The lower half of a frame that joins a toy robot's pelvis to both legs. Datum: the midline at hip height; x back, y sideways. The frame splits at that height.

- Hip rod, Ø5: two straight arms meet at (−2.9, 0) and run outward, 20° toward the back.
- Link pins, Ø3, 30 mm long: parallel to each arm, 12 mm ahead.
- Rocker pivot, Ø3: along x from 10.3 to 18.7, at y = 0. The rocker tilts 4° each way, and its ends reach into the legs 10 mm behind the rod's arms.
- Two springs under the rocker at (11, ±17.5): Ø8, wire 1 mm, from 1.8 to 10.8 mm below the split, pushing up to 21 N each, and 24 N together at any tilt.
- Pelvis pockets front and back: 16.2 mm wide, 3.2 high, from 0.1 above the split to 3.1 below, ending at x = ±26.1.
- Leg faces: square to each hip arm, 28.5 mm along it from the meeting point.
- The pelvis floor is 16 mm down near the midline.
- The legs push up with 60 N in all, in their middle planes, 42 mm along each arm from the meeting point.

Make 100,000 a year.

The pelvis rests on this half, while the legs push the rod up against the upper half. The legs stand beyond the frame's ends, so the rod acts as a lever: it bears up on the end walls, 27.2 mm along each arm, and down on this half's ribs at 14.8 mm. The upper half thus takes 60 × (42 − 14.8) / (27.2 − 14.8) = 132 N from the rod, and 24 N more from the rocker's springs. The joint between the halves therefore carries 156 N, and four screws share it, at 39 N each on average. The rear pair is nearest to the load and takes nearly all of it, about 77 N each. A 2.6 mm screw with 4 mm of full thread strips ABS (20 MPa in shear) at about π × 2.6 × 4 × 20 = 650 N, so they hold. This half has their pilot bosses.

It is a rounded ABS shell with 2 mm walls. All seats lie in the split as half-round grooves, so one straight pull forms them: Ø5.04 for the rod, Ø3.04 for the link pins and Ø3.1 for the turning pivot. Ribs carry the grooves across the hollow shell.

Under each spring stands a stepped cross of ribs. Its lower step takes the spring's end, and its centre, 5.4 mm across and 1.5 mm higher, keeps the coil in place without a thick lump of plastic.

Two tabs, 16 mm wide and 3 mm thick, reach x = ±26 in the pelvis pockets. The ends are cut back 0.3 mm from the leg faces, with windows for the rocker.

The model, in build123d:

```python
"""Hip frame bottom."""

import math
from bisect import bisect
from functools import cache
from itertools import accumulate
from build123d import *

WALL = 2
RIB = 1.6
DRAFT = 1.5  # skins
SLIGHT = 0.6  # draft of ribs, bosses and bores
PLAY = 0.15  # a side, in moulded bearings
RUN = 0.1
LIP_HIGH = 1.2
CEILING = 45  # above every half shell
BOSS_D, PILOT_D, CLEAR_D = 5.5, 2.15, 2.9
WELL_D, WELL_BOSS_D, WELL_FLOOR = 5.4, 8, 2
PLUG_WAY = (6.4, 5.2)  # passes a two-pole JST PH plug, 5.8 x 4.5
LEG_X = 39.5
LEG_Y = 11.5
TOE_OUT = 20
HIP_FRAME = ((-38, -8, 10, 15.5, .66), (-28, -19, 21, 16.5, .66), (-17, -23, 23, 16, .66), (-8, -23, 23, 14.5, .66), (8, -23, 23, 14.5, .66),
             (17, -23, 23, 16, .66), (28, -19, 21, 16.5, .66), (38, -8, 10, 15.5, .66))  # rows across the robot
THIGH_FLAT = 13.5
HIP_GAP = 0.3
HIP_SHAFT_D = 5
HIP_TAB = (16, 26, 3)
HIP_REAR_SCREW = (7.3, 7)
HIP_RIB = (-28.4, -26)
CRANK = 12
LINK_PIN_D = 3
LINK_PIN_LONG = 30
ROCKER_Y = 14.5
ROCKER_CRANK = 10
ROCKER_THICK = 3.6
ROCKER_PIVOT_D = 3
ROCKER_SPRING_X, ROCKER_SPRING_Y, ROCKER_SPRING_D, ROCKER_SPRING_LONG, ROCKER_PEG_D, ROCKER_PEG_HIGH = 17.5, 11, 8, 9, 5.4, 1.5
HIP_WIRE = (12.2, 16)
CUT = Mode.SUBTRACT


def sin(angle):
    return math.sin(math.radians(angle))


def cos(angle):
    return math.cos(math.radians(angle))


def tan(angle):
    return math.tan(math.radians(angle))


def fair(rows, count):
    """Rows at even steps, on curves that pass through the given ones and never overshoot them."""
    steps = [math.hypot(b[0] - a[0], max(abs(b[1] - a[1]), abs(b[2] - a[2]))) for a, b in zip(rows, rows[1:])]
    rates = [[(v - u) / h for u, v in zip(a, b)] for a, b, h in zip(rows, rows[1:], steps)]
    slopes = [rates[0], *([2 * p * q / (p + q) if p * q > 0 else 0 for p, q in zip(a, b)] for a, b in zip(rates, rates[1:])), rates[-1]]
    run, out = [0, *accumulate(steps)], []
    for s in (run[-1] * i / (count - 1) for i in range(count)):
        k = min(bisect(run, s), len(steps)) - 1
        t, h = (s - run[k]) / steps[k], steps[k]
        out.append([(1 + 2 * t) * (1 - t) ** 2 * a + t * (1 - t) ** 2 * h * p + t * t * (3 - 2 * t) * b + t * t * (t - 1) * h * q
                    for a, b, p, q in zip(rows[k], rows[k + 1], slopes[k], slopes[k + 1])])
    return out


def inset(rows, wall):
    """The rows of the room that a wall leaves."""
    fine, out = fair(rows, 400), []
    first, last = rows[0][0] + wall, rows[-1][0] - wall
    for y in (first + (last - first) * (1 - cos(i * 6)) / 2 for i in range(31)):
        near = [(row, math.sqrt(wall**2 - (row[0] - y) ** 2)) for row in fine if abs(row[0] - y) < wall]
        sizes = max(r[1] + w for r, w in near), min(r[2] - w for r, w in near), min(r[3] - w for r, w in near)
        out.append([y, *sizes, *max(near, key=lambda pair: pair[1])[0][4:]])
    return out


def arch(x0, x1, high, full0, full1):
    """Half a section in the XY plane: from x0 over the crown to x1, leaning in by the draft."""
    mid, sides, ways = (x0 + x1) / 2, [], []
    for foot, full in ((x0, full0), (x1, full1)):
        poles = [Vector(foot, 0), Vector(foot + math.copysign(full * high * tan(DRAFT), mid - foot), full * high),
                 Vector(mid + (foot - mid) * (full0 + full1) / 2, high), Vector(mid, high)]
        sides.append([sum((p * math.comb(3, i) * t**i * (1 - t) ** (3 - i) for i, p in enumerate(poles)), Vector()) for t in (0, 0.25, 0.5, 0.75, 1)])
        ways.append((poles[1] - poles[0]) * 0.75)
    return Edge.make_spline(sides[0] + sides[1][-2::-1], [ways[0], -ways[1]], parameters=list(range(9)), scale=False)


@cache
def skin(rows, wall=0):
    """Half a smooth body along y, above z = 0; with a wall, the room inside it. Its two ends lean in for draft."""
    rows = [(*row[:5], row[-1]) for row in rows]
    rows, sections = fair(inset(rows, wall) if wall else rows, min(3 * len(rows), 20)), []
    for y, *sizes in rows:
        lean = 0.8 * (rows[0][0] + rows[-1][0] - 2 * y) / (rows[-1][0] - rows[0][0])
        curve = Pos(0, y) * Rot(90 - lean, 0, 0) * arch(*sizes)
        sections.append(Wire([curve, Edge.make_line(curve @ 1, curve @ 0)]))
    return Solid.make_loft(sections)


def outline(corners, grow=0, z=0):
    """A closed wire through corners (x, y, and a radius if rounded), moved outward by grow."""
    points, edges, ends = [Vector(*c[:2], z) for c in corners], [], []
    hand = math.copysign(1, sum(a.cross(b).Z for a, b in zip(points, points[1:] + points[:1])))
    for k, (corner, point) in enumerate(zip(corners, points)):
        come, go = (point - points[k - 1]).normalized(), (points[(k + 1) % len(points)] - point).normalized()
        turn = math.degrees(math.atan2(come.cross(go).Z, come.dot(go)))
        point += (come + go).normalized().cross(Vector(0, 0, hand)) * grow / cos(turn / 2)
        radius = max(corner[2] + grow * math.copysign(1, turn * hand), 0.3) if len(corner) > 2 else 0
        reach = radius * tan(abs(turn) / 2)
        ends.append((point - come * reach, point + (go - come).normalized() * radius * (1 / cos(turn / 2) - 1), point + go * reach, radius))
    for (start, middle, end, radius), following in zip(ends, ends[1:] + ends[:1]):
        if radius:
            edges.append(Edge.make_three_point_arc(start, middle, end))
        edges.append(Edge.make_line(end, following[0]))
    return Wire(edges)


def prism(corners, z0, z1, draft=SLIGHT, grow=0):
    """The outline at z0, carried to z1: it widens by the draft, or narrows if that is negative."""
    return Solid.make_loft([outline(corners, grow, z0), outline(corners, grow + abs(z1 - z0) * tan(draft), z1)], ruled=True)


def oblong(x0, x1, y0, y1, *radius):
    return (x0, y0, *radius), (x1, y0, *radius), (x1, y1, *radius), (x0, y1, *radius)


def centred(wide, high, y=0, *radius):
    return oblong(-wide / 2, wide / 2, y - high / 2, y + high / 2, *radius)


def rib(x0, x1, y0, y1, z0=0):
    """A rib that hangs from a shell down to z0."""
    return prism(oblong(x0, x1, y0, y1), z0, CEILING)


def post(at, d, z0, z1=CEILING, draft=SLIGHT):
    """A round boss or hole, d across at z0: it widens toward z1 by the draft, or narrows if that is negative."""
    place = Plane((*at, z0), z_dir=(0, 0, z1 - z0))
    if not draft:
        return Solid.make_cylinder(d / 2, abs(z1 - z0), place)
    return Solid.make_cone(d / 2, d / 2 + abs(z1 - z0) * tan(draft), abs(z1 - z0), place)


def groove(d, start, end):
    """A round seat between two points of the parting plane."""
    way = Vector(end) - Vector(start)
    return Solid.make_cylinder(d / 2, way.length, Plane(start, x_dir=(0, 0, -1), z_dir=way))


def above(point, normal):
    """All that lies beyond a plane, as far as a shell reaches."""
    return Plane(point, z_dir=normal).location * Solid.make_box(300, 300, 100, Plane((-150, -150, 0)))


def bosses(points, wells):
    """What screws need in a shell's room: wells in the half that they enter, bosses in the other."""
    return [post(at, WELL_BOSS_D if wells else BOSS_D, 0) for at in points]


def height(body, x, y):
    return max(point.Z for point, _ in body.find_intersection_points(Axis((x, y, 0), (0, 0, 1))))


def pilot(at, body, z0=0):
    """A pilot hole from z0 up to a rib's thickness under the body's skin."""
    skin_z = min(height(body, at[0] + x, at[1] + y) for x, y in ((1, 0), (-1, 0), (0, 1), (0, -1)))
    return post(at, PILOT_D, z0, min(skin_z - RIB, z0 + 20), -SLIGHT)


def screw_holes(points, wells, body):
    if wells:
        return [hole for at in points for hole in (post(at, WELL_D, WELL_FLOOR), post(at, CLEAR_D, -LIP_HIGH, WELL_FLOOR, 0))]
    return [pilot(at, body) for at in points]


def facing(side, half):
    """A half as built, or mirrored below the parting."""
    return half if side > 0 else half.mirror(Plane.XY)


def on_hip(out, ahead=0, side=1):
    """A point of the hip plane: so far out along a leg's hip axis from its middle, and so far ahead of that axis."""
    return Vector(LEG_Y + out * sin(TOE_OUT) - ahead * cos(TOE_OUT), -side * (LEG_X + out * cos(TOE_OUT) + ahead * sin(TOE_OUT)), 0)


HIP_FACE = -THIGH_FLAT - HIP_GAP
LINK_PIN_END = -LINK_PIN_LONG - 2 * PLAY
HIP_SCREWS = [at for side in (1, -1) for at in (tuple(on_hip(LINK_PIN_END - 0.1 - WELL_BOSS_D / 2, CRANK, side))[:2], (HIP_REAR_SCREW[0], side * HIP_REAR_SCREW[1]))]


def hip_oblong(out0, out1, ahead0, ahead1, side):
    return [tuple(on_hip(out, ahead, side))[:2] for out, ahead in ((out0, ahead0), (out1, ahead0), (out1, ahead1), (out0, ahead1))]


@cache
def hip_frame(wall=0):
    with BuildPart() as body:
        add(skin(HIP_FRAME, wall))
        add([above(on_hip(HIP_FACE - wall, 0, side), on_hip(1, 0, side) - on_hip(0, 0, side) + Vector(0, 0, tan(SLIGHT))) for side in (1, -1)], mode=CUT)
    return body.part


side = -1

(screw_x, screw_y), bearing = HIP_REAR_SCREW, ROCKER_Y - 3.2
with BuildPart() as room:
    add(hip_frame(WALL))
    add([*bosses(HIP_SCREWS, side > 0), *(prism(hip_oblong(*HIP_RIB, -4.5, CRANK + 4, leg), 0, CEILING) for leg in (1, -1))], mode=CUT)
    add([rib(x - RIB / 2, x + RIB / 2, -long, long) for x, long in ((bearing, screw_y + 1.2), (2 * ROCKER_Y - bearing, 4))], mode=CUT)
    add([rib(screw_x, bearing, y - RIB / 2, y + RIB / 2) for y in (-screw_y, screw_y)], mode=CUT)
    if side > 0:
        add([rib(screw_x - 3.2, screw_x - 1.2, y - 2, y + 2) for y in (-screw_y - 3.5, screw_y + 3.5)], mode=CUT)  # tie the rear wells to the shaft's ribs
    if side < 0:
        seat = ROCKER_THICK / 2 + ROCKER_SPRING_LONG
        for long, z in ((ROCKER_SPRING_D + 2 * WALL, seat), (ROCKER_PEG_D, seat - ROCKER_PEG_HIGH)):  # a stepped cross of ribs seats each spring
            add([Pos(ROCKER_SPRING_Y, leg * ROCKER_SPRING_X) * prism(centred(*size), z, CEILING) for leg in (1, -1) for size in ((long, RIB), (RIB, long))], mode=CUT)
with BuildPart() as half:
    add(hip_frame())
    add(room.part, mode=CUT)
    for leg in (1, -1):
        add(groove(HIP_SHAFT_D + 0.04, on_hip(-30, 0, leg), on_hip(0, 0, leg)), mode=CUT)
        add(groove(LINK_PIN_D + 0.04, on_hip(LINK_PIN_END + 0.5, CRANK, leg), on_hip(0, CRANK, leg)), mode=CUT)
        window = hip_oblong(-18, -10, -ROCKER_CRANK - 2.6, -ROCKER_CRANK + 5.2, leg)
        add(prism(window, 0, 10.5 if side > 0 else 4.2, -SLIGHT), mode=CUT)  # rocker and leg lead pass
    add(groove(ROCKER_PIVOT_D + RUN, (ROCKER_Y - 4.6, 0), (ROCKER_Y + 4.6, 0)), mode=CUT)
    add(screw_holes(HIP_SCREWS, side > 0, hip_frame()), mode=CUT)
    if side > 0:
        add([Pos(HIP_WIRE[0], leg * HIP_WIRE[1]) * prism(centred(*PLUG_WAY[::-1], 0, 0.5), 6, CEILING) for leg in (1, -1)], mode=CUT)  # leg leads go up
    else:
        wide, reach, thick = HIP_TAB
        add([prism(oblong(way * (reach - 4.2), way * reach, -wide / 2, wide / 2), 0, thick, 0) for way in (1, -1)])

result = facing(side, half.part)
```
